In a drone's camera gimbal, this arm hangs from the pan motor and carries the roll motor. The datum is where the three axes cross. The pan motor's lower face is 71.5 mm above it: 38 mm across, 7 mm bore, two M2 threads 20 mm apart fore and aft. The roll motor's back is 42 mm behind it: 28 mm across, two M2 threads 14 mm apart sideways. Below the pan motor, an 18 × 32 × 5 mm controller and its plugs need cover. Its feed comes down the pan motor's bore; its leads go to both motors and, through the roll motor's 6 mm bore, to the tilt motor and the camera. Pan must stop at 152° either way against a 5.5 mm screw head, 23 mm ahead of the pan axis and 9 to 12 mm above the motor's lower face. Roll must stop at 42° against two 5 mm pegs on a 17.5 mm radius, 65° either side of upright, ending 38 mm behind the datum. The roll motor's load is about 3 N. It flies in rain; 100 a year.

The load is only about 3 N, so leads, stops and stiffness shape this part. Its cavities and lugs suit printing in PA12.

A box beam 26 mm wide runs back from the pan motor, and a 9 mm thick post drops from it to a 28 mm disc for the roll motor. That leaves the camera's space open in front and below.

The beam has 2.5 mm walls and is open underneath. Its room, 21 mm wide and 46.5 mm long, takes the controller and plugs, which go in from below on the lid that closes it. Leads leave by a 7 mm hole and run down a channel in the post's back to a 10 mm bore on the roll axis.

The beam alone does not keep rain off the controller: water can run down the feed through the pan motor's bore or blow in by the 7 mm hole, and without a drain it would stand on the lid, round the controller. Each side wall therefore has a notch 5 mm wide and 3 mm high in its lower edge, level with the pan axis, which lets the water out over the lid. The notches don't stop drips, so at assembly, once the leads are threaded and plugged in, the controller and its plugs are thinly coated with silicone before the lid is shut. It is a neutral-cure grade, as one that gives off acetic acid would corrode the copper. The coat must be peeled off before a plug can be drawn.

A lug 16 mm wide rises 11.5 mm behind the pan motor and meets the screw head at 152°. A second, 8.7 mm wide, reaches 8 mm forward from the post and meets the pegs at 42°. Leads therefore cannot be wound up by hand.

The part in CadQuery (millimetres):

```python
"""Gimbal boom. From the pan motor back and down to the roll motor. The origin is where the three axes cross."""

import math
import cadquery as cq

CLEAR = {2: 2.4, 3: 3.4, 4: 4.5, 5: 5.5}
DECK = 22  # half the gap between the drone's two frame plates, from which the pan motor's height is counted
PLATE_T, PANEL_T = 3, 2
UNDER = -DECK - PLATE_T
GIMBAL_Z = -164.5
MOUNT_H = 8
HANGER_Z = UNDER - 2 * DECK - PANEL_T
CRADLE_Z = HANGER_Z - MOUNT_H - PANEL_T
PAN_MOTOR = (38, 12, 7, 20)
ROLL_MOTOR = (28, 11, 6, 14)
PAN_Z = CRADLE_Z - PAN_MOTOR[1]
BOOM_LEAD_D, BOOM_LEAD_Z, ROLL_LEAD_D = 7, 13, 10
BOOM_W, BOOM_H, BOOM_FRONT, BOOM_BACK, BOOM_POST, BOOM_WALL = 26, 24, 15, 51, 9, 2.5
PAN_RANGE = 150
ROLL_RANGE = 40
OVERRUN = 2
PAN_STOP_R, PAN_STOP_HEAD, PAN_LUG_BACK = 23, 5.5, 27
ROLL_STOP_R = 17.5
ROLL_STOP_D = 5
ROLL_STOP_AT = 65
ROLL_LUG_L = 8


def block(x0, x1, y0, y1, z0, z1):
    return cq.Workplane("XY", origin=(x0, y0, z0)).box(x1 - x0, y1 - y0, z1 - z0, centered=False)


def turned(x, y, angle):
    c, s = math.cos(math.radians(angle)), math.sin(math.radians(angle))
    return x * c - y * s, x * s + y * c


BOOM_TOP = PAN_Z - GIMBAL_Z
BOOM_ROOM = 34
DRAIN_W, DRAIN_H = 5, 3  # rain can enter the room, so it drains, and the controller in it is coated with silicone
LID_BLOCK = 6.6
LID_SCREW_Y = BOOM_ROOM - LID_BLOCK / 2 - 0.3
LID_SCREW_Z = PANEL_T + LID_BLOCK / 2  # counted from the pan axis at the lid's underside; they go in from the sides, clear of the roll motor
PAN_LUG = turned(PAN_STOP_R, 0, PAN_RANGE + OVERRUN)[1] - PAN_STOP_HEAD / 2  # half widths
ROLL_LUG = turned(ROLL_STOP_R, 0, ROLL_STOP_AT - ROLL_RANGE - OVERRUN)[1] - ROLL_STOP_D / 2

half, low, front = BOOM_W / 2, BOOM_TOP - BOOM_H + PANEL_T, BOOM_BACK - BOOM_POST
deck = cq.Workplane("XY", origin=(0, 0, low))
back = cq.Workplane("XZ", origin=(0, BOOM_BACK, 0))

boom = (
    block(-half, half, -BOOM_FRONT, BOOM_BACK, low, BOOM_TOP)
    .edges("|Z and <Y").fillet(4)
    .union(block(-half, half, front, BOOM_BACK, 0, low))
    .edges(">Y and >Z").fillet(8)
    .union(back.circle(ROLL_MOTOR[0] / 2).extrude(BOOM_POST))
    .cut(back.circle(ROLL_LEAD_D / 2).extrude(BOOM_POST))
)

# this lug meets the head of the pan stop's screw
pan_lug = block(-PAN_LUG, PAN_LUG, 0, PAN_LUG_BACK, BOOM_TOP, BOOM_TOP + PAN_MOTOR[1] - 0.5).cut(
    cq.Workplane("XY", origin=(0, 0, BOOM_TOP)).circle(PAN_MOTOR[0] / 2 + 0.8).extrude(PAN_MOTOR[1])
)
# and this one the two pegs that end the roll
roll_lug = block(-ROLL_LUG, ROLL_LUG, front - ROLL_LUG_L, front, ROLL_STOP_R - ROLL_STOP_D / 2, ROLL_STOP_R + ROLL_STOP_D / 2)

boom = (
    boom
    .union(pan_lug)
    .union(roll_lug)
    .cut(block(BOOM_WALL - half, half - BOOM_WALL, BOOM_WALL - BOOM_FRONT, BOOM_ROOM, low, BOOM_TOP - BOOM_WALL))
    .cut(block(-BOOM_W, BOOM_W, -DRAIN_W / 2, DRAIN_W / 2, low, low + DRAIN_H))  # a drain notch in each side wall, just above the lid
    .cut(deck.circle(PAN_MOTOR[2] / 2).extrude(BOOM_TOP - low))
    .cut(deck.pushPoints([(0, -PAN_MOTOR[3] / 2), (0, PAN_MOTOR[3] / 2)]).circle(CLEAR[2] / 2).extrude(BOOM_TOP - low))
    .cut(back.pushPoints([(-ROLL_MOTOR[3] / 2, 0), (ROLL_MOTOR[3] / 2, 0)]).circle(CLEAR[2] / 2).extrude(BOOM_POST))
    .cut(back.moveTo(0, low + BOOM_LEAD_Z).circle(BOOM_LEAD_D / 2).extrude(BOOM_BACK - BOOM_ROOM))
    .cut(block(-BOOM_LEAD_D / 2, BOOM_LEAD_D / 2, BOOM_BACK - 5, BOOM_BACK, 0, low + BOOM_LEAD_Z))  # channel for the leads
    .cut(
        cq.Workplane("YZ", origin=(-half, LID_SCREW_Y, low - PANEL_T + LID_SCREW_Z))
        .circle(2.5 / 2)
        .extrude(BOOM_W)
    )
)

result = boom
```
